Under each rotor of a spraying drone hangs a stalk with a small motor that spins a spray disc. A housing has to join motor and stalk and shelter what runs between them.

Datum: the centre of the stalk's lower end.
- Stalk: tube, 18 mm outside, 16 mm inside.
- Motor: round flange, 54 mm across, its upper face 40 mm below the datum and its centre 4 mm to one side, called the back. Two ears with 3.2 mm holes lie 29 mm left and right of that centre.
- An 8 mm steel feed pipe comes down the stalk 3 mm behind its axis, bends, and passes the motor 23.5 mm behind the axis. There it runs through a slot in the flange, 8.4 mm wide and open to the back. Below the motor it turns in towards the disc.
- A 4 mm cable comes down the stalk to the motor.
- Motor and disc weigh 155 g.
- A worn motor must come off without disturbing the stalk.
- Constant chemical spray. 2,000 a year.

The housing is a hollow cone between two round ends, wet all day. I injection-mould it in glass-filled nylon, which is stiff and does not rust.

The cone is skewed. Its wide end follows the motor's flange, 27 mm in radius and 4 mm off the stalk's axis. The feed pipe's outer side is 27.5 mm behind the axis, and the wall's inner face there is at 28.8 mm, so the pipe just fits inside. A cone centred on the stalk would need a wider mouth all round. The wall is 2.2 mm at the mouth.

At the top a socket 20 mm deep takes the stalk, which is bonded in. It stands on a small shoulder with a 16 mm hole, equal to the tube's bore, so pipe and cable meet no step. The socket widens slightly upward for the mould.

Two outside posts with 2.3 mm holes take tapping screws from below. With those two out, the motor slides forward off the feed pipe and comes down. Its cable is unplugged at the controller, the plug's housing is taken off the contacts so that they pass the seals on the way, and the cable is drawn out down the stalk. The bond stays untouched.

The part in CadQuery (millimetres):

```python
"""Atomizer body. The datum, the centre of the stalk's lower end, lies at z = 100; the back is -x."""

import math
import cadquery as cq

BOTH = (1, -1)
STALK_D = 18
STALK_WALL = 1
CONE_Z, CONE_R, CONE_X, CONE_SCREW_Y, STALK_FOOT, CONE_TOP = 60, 27, -4, 29, 100, 120


def rod(at, d, length):
    return cq.Workplane("XY", origin=at).circle(d / 2).extrude(length)


def boss(at, d, length, draft=1.5):
    """A drafted post, d across at its root."""
    top_r = d / 2 - length * math.tan(math.radians(draft))
    return cq.Workplane(obj=cq.Solid.makeCone(d / 2, top_r, length, cq.Vector(*at)))


CONE_OUTSIDE = [(CONE_Z, CONE_X, CONE_R), (CONE_Z + 14, CONE_X, CONE_R - 0.3), (STALK_FOOT, 0, 12), (CONE_TOP, 0, 11.5)]  # z, centre x, radius
CONE_INSIDE = [(CONE_Z - 1, CONE_X, CONE_R - 2.2), (CONE_Z + 13.3, CONE_X, CONE_R - 2.5), (STALK_FOOT - 2.5, -0.3, 10.6)]


def skew_cone(rows):
    circles = [cq.Wire.makeCircle(r, cq.Vector(x, 0, z), cq.Vector(0, 0, 1)) for z, x, r in rows]
    return cq.Workplane(obj=cq.Solid.makeLoft(circles, True))


def make_atomizer_body():
    cone = skew_cone(CONE_OUTSIDE)
    for i in BOTH:
        cone = cone.union(boss((CONE_X, i * CONE_SCREW_Y, CONE_Z), 7.4, 10))
        cone = cone.cut(rod((CONE_X, i * CONE_SCREW_Y, CONE_Z), 2.3, 8))
    return (
        cone.cut(skew_cone(CONE_INSIDE))
        .cut(rod((0, 0, STALK_FOOT - 3), STALK_D - 2 * STALK_WALL, 4))
        .cut(boss((0, 0, STALK_FOOT), STALK_D + 0.04, 21, -0.5))
    )


result = make_atomizer_body()
```
